Drive wheel for a small indoor robot, 200 a year. Distances run outward from the gearbox's outer face, along the wheel's axis.
- The plastic shaft is 5.4 mm across with two flats 3.7 mm apart. The flats start at 0.7 mm and the shaft ends at 8.9 mm.
- The tyre is a bought O-ring, 45 mm inside with a 3 mm cord. Its mid-plane is at 10.6 mm, and it must run at 54 mm outside diameter.
- Two bolt heads, 5.6 mm across, stand 2.4 mm out from the gearbox, 21.8 mm from the axis.
- A 4 mm stud stands 1.8 mm out, 11.25 mm from the axis.
- Nothing may reach beyond 30 mm.
- Loads: 2.2 N on the tyre, 0.08 N m at stall.
- The wheel must come off and go on with a straight hand driver while the gearbox stays in the robot.

The tyre's plane lies beyond the shaft's end, so the wheel is a cup: a 3 mm web outside, a long hub reaching in to the shaft, and a rim open toward the gearbox. The rim starts 5.6 mm out and clears the bolt heads by 3.2 mm.

The bore copies the flatted shaft with 0.2 mm play and takes the torque. It is 8 mm deep and stops 0.1 mm beyond the shaft's end. An M3 set screw in a boss on the hub bears on a flat and keeps the wheel on. A notch in the rim's inboard edge lets a straight driver reach it.

The groove's root is 48.2 mm across, so the O-ring stretches 7% and grips.

It is printed in PLA, outer face down. The groove's upper flank runs out at 45 degrees and the outer edge has a 3 mm chamfer, so no support is needed. Five pentagonal windows pierce the web.

CAD program (CadQuery, mm):

```python
"""Wheel. Its own outer face lies on z = 0, and z runs inward to the gearbox's outer face at z = 18.6."""

import math

import cadquery as cq

M3_PILOT = 2.5
LEAD_IN = 0.4
TYRE_BORE, TYRE_CORD = 48, 3  # as fitted: a 45 x 3 O-ring, stretched
TYRE_SQUEEZE = 0.1  # how far the groove's root presses into it
RIM_D, RIM_BORE, WHEEL_W, WEB_T = 51, 40, 13, 3
WHEEL_CHAMFER, RIM_CHAMFER = 3, 0.6
GROOVE_FROM_FACE = 8
WINDOWS, WINDOW_R, WINDOW_CIRCLE_R = 5, 6.5, 13.5
HUB_D, HUB_L, HUB_BORE_L, HUB_CORE_D, HUB_FILLET = 11, 17.6, 8, 2.5, 1.5
HUB_PLAY = 0.2  # across the bore: a push fit, as printed bores close up by 0.1 to 0.2
SET_SCREW_Z = 14.4
SET_BOSS_R = 8
SET_BOSS_W = 7
DRIVER_D = 6  # the way through the rim for the set screw and its driver
SHAFT_D = 5.4
SHAFT_FLATS = 3.7

rim, bore, hub = RIM_D / 2, RIM_BORE / 2, HUB_D / 2
cord = TYRE_CORD / 2
groove_r = (TYRE_BORE + TYRE_CORD) / 2 + TYRE_SQUEEZE
flank_r = groove_r - cord * math.sqrt(0.5)
flank_z = GROOVE_FROM_FACE + cord * math.sqrt(0.5)

wheel = (
    cq.Workplane("XZ")
    .moveTo(0, 0)
    .lineTo(rim - WHEEL_CHAMFER, 0)
    .lineTo(rim, WHEEL_CHAMFER)
    .lineTo(rim, GROOVE_FROM_FACE - math.sqrt(cord**2 - (groove_r - rim) ** 2))
    .threePointArc((groove_r - cord, GROOVE_FROM_FACE), (flank_r, flank_z))
    # the groove's inboard flank runs out at 45 degrees
    .lineTo(rim, flank_z + rim - flank_r)
    .lineTo(rim, WHEEL_W - RIM_CHAMFER)
    .lineTo(rim - RIM_CHAMFER, WHEEL_W)
    .lineTo(bore + RIM_CHAMFER, WHEEL_W)
    .lineTo(bore, WHEEL_W - RIM_CHAMFER)
    .lineTo(bore, WEB_T)
    .lineTo(hub + HUB_FILLET, WEB_T)
    .tangentArcPoint((hub, WEB_T + HUB_FILLET), relative=False)
    .lineTo(hub, HUB_L)
    .lineTo(0, HUB_L)
    .close()
    .revolve(360, (0, 0, 0), (0, 1, 0))
)

windows = (
    cq.Workplane("XY")
    .polarArray(WINDOW_CIRCLE_R, 0, 360, WINDOWS)
    .polygon(5, 2 * WINDOW_R)
    .extrude(WEB_T)
)
wheel = wheel.cut(windows)

# a boss up the hub's side for the set screw, which bears on a flat
boss = (
    cq.Workplane("XY")
    .center(0, -SET_BOSS_R / 2)
    .rect(SET_BOSS_W, SET_BOSS_R)
    .extrude(HUB_L)
    .edges("|Z")
    .fillet(HUB_FILLET)
)
wheel = wheel.union(boss)

# the bore takes the TT shaft, 5.4 with flats of 3.7, whose end comes within 0.1 of a shoulder
shaft = (
    cq.Workplane("XY", origin=(0, 0, HUB_L - HUB_BORE_L))
    .circle((SHAFT_D + HUB_PLAY) / 2)
    .extrude(HUB_BORE_L)
    .intersect(cq.Workplane("XY").box(HUB_D, SHAFT_FLATS + HUB_PLAY, 2 * HUB_L))
)
core = (
    cq.Workplane("XY", origin=(0, 0, WEB_T))
    .circle(HUB_CORE_D / 2)
    .extrude(HUB_L - HUB_BORE_L - WEB_T)
)
wheel = wheel.cut(shaft).cut(core)
mouth = wheel.faces(">Z").val().innerWires()[0]
wheel = wheel.newObject(mouth.Edges()).chamfer(LEAD_IN)

set_screw = cq.Plane(origin=(0, -SET_BOSS_R, SET_SCREW_Z), xDir=(1, 0, 0), normal=(0, -1, 0))
wheel = (
    wheel.copyWorkplane(cq.Workplane(set_screw))
    .pushPoints([(0, 0)])
    .cskHole(M3_PILOT, M3_PILOT + 2 * LEAD_IN, 90, depth=SET_BOSS_R)
)
# a notch in the rim's inboard edge lets a straight driver reach the screw
wheel = wheel.cut(cq.Workplane(set_screw).circle(DRIVER_D / 2).extrude(rim))

result = wheel
```
